Please design the long side wall of a linear module's body; we need 2,000 a year. Heights z are from the mounting face, y from the centre plane.
- Base: a ledge at z 10, outer face at y 25.5, and an upstand from y 22.7 to 23.7 that reaches z 12.
- Ends: a flange at one end and a cap rim 305.7 mm from it. Blocks with sides at y 22.5 up to z 20 have M3 threads at z 17, 5.2 and 300.7 mm from the flange. Higher up they narrow, to at most y 19.6 from z 25.8 and 12.3 from z 37.5.
- Moving carriage: half-width 21.8 up to z 25, 19 up to z 36.5, 11 up to z 41, then 25.
- A 31 mm wide steel strip lies on top at z 40.5. A 1.8 × 1.5 mm magnet strip at y 14.5 holds it down.
- Sensors fix anywhere along z 30 with M3 square nuts, 5.5 × 1.8 mm.

No 1 mm wire may enter. The wall carries no drive load.

Every feature except the end holes runs the full length, so this is an extrusion in 6063-T6, sawn to 305.5 mm and anodised. That leaves 0.2 mm at the flange.

The wall is 3 mm thick, with its inner face at y 22.5, which clears the carriage by 0.7 mm. At the top a 3 mm lip reaches in to y 12.5. It stays 1.5 mm from the carriage's neck and reaches 3 mm under the strip. A groove 2 mm wide and 1.6 mm deep takes the magnet just below the surface, which leaves the strip 1 mm of lip to lie on, 0.6 mm of it flat.

The T-slot has a 3.5 mm mouth and 5.8 mm of room, so a 5.5 mm nut slides but cannot turn. Its 1.3 mm back wall ends at y 20, 1 mm from the carriage. At the foot a rebate overlaps the base's upstand by 2 mm, so no straight gap leads inside. One 3.4 mm hole near each end takes an M3 screw.

CAD program (CadQuery, mm):

```python
"""Side cover, on the +y side.

x = 0 is the middle of its length, 152.95 mm from the flange; y and z are as in the brief.
"""

import cadquery as cq

CLEARANCE = {2: 2.4, 3: 3.4, 4: 4.5}
BODY_W, BODY_H = 51, 40.5
TOP_R = 2
PROFILE_L = 305.5
DIE_R = 0.4  # corners of the extrusions
SEAM_Z = 10  # where a cover stands on the base
BASE_INNER_Y, UPSTAND_T = 22.7, 1
COVER_INNER_Y = 22.5
GROOVE_W, GROOVE_DEPTH, GROOVE_Z = 2, 0.5, 23
SLOT_Z, SLOT_W = 30, 3.5  # T-slot for DIN 562 M3 square nuts
SLOT_LIP, SLOT_DEPTH, SLOT_ROOM, SLOT_WALL = 1.4, 4.2, 5.8, 1.3
LIP_Y, LIP_T = 12.5, 3
MAGNET_Y, MAGNET_W, MAGNET_H = 14.5, 1.8, 1.5
MAGNET_PLAY = 0.1  # beside and above it in its groove
COVER_SCREW_IN, COVER_SCREW_Z = 5, 17


def rounded(outline):
    """A sketch from corners (u, v) or (u, v, radius)."""
    points = [corner[:2] for corner in outline]
    shape = cq.Sketch().polygon(points + points[:1])
    for u, v, radius in [corner for corner in outline if len(corner) == 3]:
        shape.reset().vertices(cq.selectors.NearestToPointSelector((u, v, 0))).fillet(radius)
    return shape.reset()


def cover_outline():
    """Section of the cover on the +y side, from its skirt up the outside and down the inside."""
    face, sunk = BODY_W / 2, BODY_W / 2 - GROOVE_DEPTH
    lip, floor, back = face - SLOT_LIP, face - SLOT_DEPTH, face - SLOT_DEPTH - SLOT_WALL
    mouth, room, boss = SLOT_W / 2, SLOT_ROOM / 2, SLOT_ROOM / 2 + SLOT_WALL
    skirt, rebate = BASE_INNER_Y + UPSTAND_T + 0.1, SEAM_Z + GROOVE_W + 0.2
    magnet_out, magnet_in = (MAGNET_Y + side * (MAGNET_W / 2 + MAGNET_PLAY) for side in (1, -1))
    magnet_floor = BODY_H - MAGNET_PLAY - MAGNET_H
    return [(sunk, SEAM_Z), (sunk, SEAM_Z + GROOVE_W), (face, SEAM_Z + GROOVE_W),
            (face, GROOVE_Z - GROOVE_W / 2), (sunk, GROOVE_Z - GROOVE_W / 2), (sunk, GROOVE_Z + GROOVE_W / 2), (face, GROOVE_Z + GROOVE_W / 2),
            (face, SLOT_Z - mouth), (lip, SLOT_Z - mouth), (lip, SLOT_Z - room), (floor, SLOT_Z - room, DIE_R),
            (floor, SLOT_Z + room, DIE_R), (lip, SLOT_Z + room), (lip, SLOT_Z + mouth), (face, SLOT_Z + mouth),
            (face, BODY_H, TOP_R), (magnet_out, BODY_H), (magnet_out, magnet_floor), (magnet_in, magnet_floor), (magnet_in, BODY_H),
            (LIP_Y, BODY_H, DIE_R), (LIP_Y, BODY_H - LIP_T, DIE_R), (COVER_INNER_Y, BODY_H - LIP_T, 1),
            (COVER_INNER_Y, SLOT_Z + boss, 1), (back, SLOT_Z + boss, 1), (back, SLOT_Z - boss, 1), (COVER_INNER_Y, SLOT_Z - boss, DIE_R),
            (COVER_INNER_Y, rebate, DIE_R), (skirt, rebate), (skirt, SEAM_Z, DIE_R)]


cover = (
    cq.Workplane("YZ")
    .placeSketch(rounded(cover_outline()))
    .extrude(PROFILE_L / 2, both=True)
    .copyWorkplane(cq.Workplane("ZX", origin=(0, BODY_W / 2, 0)))
    .pushPoints([(COVER_SCREW_Z, end * (PROFILE_L / 2 - COVER_SCREW_IN)) for end in (-1, 1)])
    .hole(CLEARANCE[3])
)

result = cover
```
